The last joint of a candy-winding arm needs a part that carries the stick's spindle on the joint's shaft.

Datum is the shaft's axis, z = 0 on the face against which the part is clamped, x along the stick. The shaft is 12 mm in diameter with a 4 mm key toward +x, whose top is 7.5 mm from the axis, and ends at z = 11.5. A cap of 26 mm diameter, drawn down by a screw in the shaft's end, clamps the part.

The spindle's housing has a flat at z = 15, from x = 46 to 58, with two M3 threads at x = 52, y = ±5.5. Its motor fills x = 18 to 46 and comes down to z = 15.5. A round plastic shell encloses it all, 52 mm inside about the stick's axis at z = 33. It leaves a 27 mm opening round the shaft and needs an M3 thread at x = 24, y = 0, reached from below.

Loads: 4.9 N m about the shaft, and a customer's push of 30 N forward or back, 141 mm from the axis. 200 a year.

A push of 30 N across the thin way decides this part. It is milled from one piece of aluminium 6061-T6, as a joint between hub and arm would sit just where the bending is high.

The hub is 26 mm in diameter, the same as the cap, and 15 mm high. It stands 3.5 mm above the shaft's end, so the cap's screw clamps the part and doesn't bottom on the shaft. The keyway is broached.

From the hub a spine 20 mm wide and 5 thick runs to x = 58, its top level with the spindle's flat and 0.5 mm under the motor. Its weakest place is the M3 thread at x = 24: 30×117/(17×5²/6) = 50 MPa, far below what the alloy yields at. The 4.9 N m acts across the 20 mm width and adds little. Radii of 6.5 mm ease the spine into the hub. It is powder-coated, with the bore, the keyway, the M3 thread and the clamped faces masked: a coat of some 0.08 mm a side would keep the hub off the shaft.

The model, in build123d:

```python
"""Wrist plate."""

import math
from build123d import *

CUT = Mode.SUBTRACT
LOW = (Align.CENTER, Align.CENTER, Align.MIN)
STOUT = 2
CLEAR = {3: 3.4, 4: 4.5, 5: 5.5, 6: 6.6}  # ISO 273
HUB_Z = 9
SHAFT_D = 12
KEYWAY = (4, 7.8)
SPINDLE_Z, SPINE_W, SPINE_T, SPINE_X, WRIST_HUB_D = 44, 20, 5, -18, 26
FLANGE_END = 58
FLANGE_MID = 52
SPINE_SCREWS = (-5.5, 5.5)
SHELL_SCREW_Z = 24


def at_z(z):
    return Plane.XY.offset(z)


def rounded(corners):
    """Lines and arcs once round the corners (u, v) or (u, v, radius)."""
    points, stops = [Vector(c[0], c[1]) for c in corners], []
    for k, (corner, p) in enumerate(zip(corners, points)):
        a, b = (points[k - 1] - p).normalized(), (points[(k + 1) % len(points)] - p).normalized()
        r, half = (corner[2] if len(corner) > 2 else 0), math.radians(a.get_angle(b)) / 2
        stops.append([p + a * (r / math.tan(half)), p + (a + b).normalized() * (r / math.sin(half) - r), p + b * (r / math.tan(half))] if r else [p])
    edges = []
    for here, following in zip(stops, stops[1:] + stops[:1]):
        edges += [Edge.make_three_point_arc(*here)] if len(here) == 3 else []
        edges += [Edge.make_line(here[-1], following[0])] if (following[0] - here[-1]).length > 1e-5 else []
    return Wire(edges)


def outline(*corners, mode=Mode.ADD):
    add(Face(rounded(corners)), mode=mode)


def panel(u0, u1, v0, v1, r=0, mode=Mode.ADD):
    outline((u0, v0, r), (u1, v0, r), (u1, v1, r), (u0, v1, r), mode=mode)


def holes(points, d):
    add([Face(Wire.make_circle(d / 2, Plane((u, v, 0)))) for u, v in points], mode=CUT)


SPINE_TOP = SPINDLE_Z + SPINE_X  # height of the face that carries the spindle's housing, from a level 11 below the part's z = 0
WRIST_PLATE_Z = HUB_Z + STOUT
WRIST_PLATE_T = SPINE_TOP - WRIST_PLATE_Z

with BuildPart() as plate:
    with BuildSketch(at_z(WRIST_PLATE_T)) as spine:
        Circle(WRIST_HUB_D / 2)
        outline((0, -SPINE_W / 2), (FLANGE_END, -SPINE_W / 2, 2), (FLANGE_END, SPINE_W / 2, 2), (0, SPINE_W / 2))
        fillet(spine.vertices().filter_by_position(Axis.X, 1, WRIST_HUB_D / 2), 6.5)
        holes([(FLANGE_MID, y) for y in SPINE_SCREWS], CLEAR[3])
        holes([(SHELL_SCREW_Z, 0)], 3)
    extrude(amount=-SPINE_T)
    Cylinder(WRIST_HUB_D / 2, WRIST_PLATE_T, align=LOW)
    with BuildSketch():
        Circle(SHAFT_D / 2)
        panel(0, KEYWAY[1], -KEYWAY[0] / 2, KEYWAY[0] / 2)
    extrude(amount=WRIST_PLATE_T, mode=CUT)

result = plate.part
```
